Fitters step onto the robot's carriage plate at one corner. There they must see and feel where the plate ends, so we want a raised edge along both sides of that corner.

Take the corner of the plate as zero and measure inward, first along the front, then along the side. The corner is rounded to 20 mm. The plate has M12 threads at (240, 20), (15, 50) and (15, 440) mm. Holes of 22 mm for the carriage bolts, at (45, 90) and (45, 425), must stay open. Along the front, a bar 40 mm wide and 25 mm high ends 330 mm from the corner; the new edge should line up with it.

It gets stepped on, kicked and splashed with coolant. Figure on 400 a year.

An edge that is kicked should be solid, so this is an L cut from 25 mm mild steel plate. That matches the height of the bar beside it. Plasma cutting is accurate enough for the outline. The three 13.5 mm screw holes have to meet the plate's threads and are drilled, because plasma cuts no clean hole that is only half as wide as the steel is thick.

The front leg is 40 mm wide, in line with the bar, and 285 mm long, which leaves a 45 mm gap to it. The side leg is 480 mm long and reaches past the last thread. It is only 28 mm wide, because of the carriage bolts. A leg of 30 mm would keep 4 mm from their holes, but a 30 mm bolt head would have no play beside it, and a plasma-cut edge can be 1 mm out. The narrower leg leaves 2 mm beside the heads: 1 mm for the cut, and 1 mm for a 20 mm bolt that sits to one side of its 22 mm hole.

The outer corner follows the plate's 20 mm radius, and the inner one has 12 mm. Edges are broken against cuts, and orange paint makes the step visible.

On plain holes, the heads of M12 cap screws would stand 12 mm proud where people step. So each hole has a counterbore of 20 mm, 13 mm deep, which sinks the head by 1 mm and leaves 12 mm of steel under it. On the side leg, 3 mm of steel remain between counterbore and inner side. The screws are 35 mm long: that puts 23 mm into the 30 mm plate, where screws of 50 mm would come out 8 mm below it, toward the carriage.

The part in OpenSCAD (millimetres):

```openscad
// Corner edge. In line with the end bar, and as high.
//
// The origin is on the robot's upright axis, level with the plate's top. The plate's corner is at (520, -810); the front runs along x, the side along y.

$fn = 96;
eps = 0.01;

CLEAR_12 = 13.5;
PLATE_X = [-430, 520];
PLATE_Y = [-810, 430];
PLATE_CORNER = 20;
BAR_Y = -790;
BAR = [40, 25, 80];
// the raised edge round the front right corner: where its legs end, and the side leg's width, 2 clear of the carriage bolts' heads
CORNER_ENDS = [235, -330];
CORNER_SIDE = 28;
CORNER_SCREWS = [[280, BAR_Y], for (y = [-760, -370]) [PLATE_X[1] - 15, y]];  // over the plate's threads; M12 x 35
HEAD_SEAT = [20, 13];  // counterbore for an M12 cap head: diameter, depth
END_CORNER = 3;
INNER_CORNER = 12;

left = CORNER_ENDS[0];
rear = CORNER_ENDS[1];
right = PLATE_X[1];
front = PLATE_Y[0];
inner = PLATE_X[1] - CORNER_SIDE;

// A quarter circle about (x, y), from angle start; turn is 1 for an outer corner, -1 for an inner one.
function arc(x, y, r, start, turn = 1) =
    let (steps = $fn / 4)
    [for (i = [0:steps])
        let (a = start + turn * 90 * i / steps)
        [x + r * cos(a), y + r * sin(a)]];

module outline() {
    polygon(concat(
        arc(left + END_CORNER, front + END_CORNER, END_CORNER, 180),
        arc(right - PLATE_CORNER, front + PLATE_CORNER, PLATE_CORNER, 270),
        arc(right - END_CORNER, rear - END_CORNER, END_CORNER, 0),
        arc(inner + END_CORNER, rear - END_CORNER, END_CORNER, 90),
        arc(inner - INNER_CORNER, front + BAR[0] + INNER_CORNER, INNER_CORNER, 0, -1),
        arc(left + END_CORNER, front + BAR[0] - END_CORNER, END_CORNER, 90)
    ));
}

module screw_hole() {
    translate([0, 0, -1])
        cylinder(d = CLEAR_12, h = BAR[1] + 2);
    translate([0, 0, BAR[1] - HEAD_SEAT[1]])
        cylinder(d = HEAD_SEAT[0], h = HEAD_SEAT[1] + eps);
}

difference() {
    linear_extrude(BAR[1])
        outline();
    for (at = CORNER_SCREWS)
        translate(at)
            screw_hole();
}
```
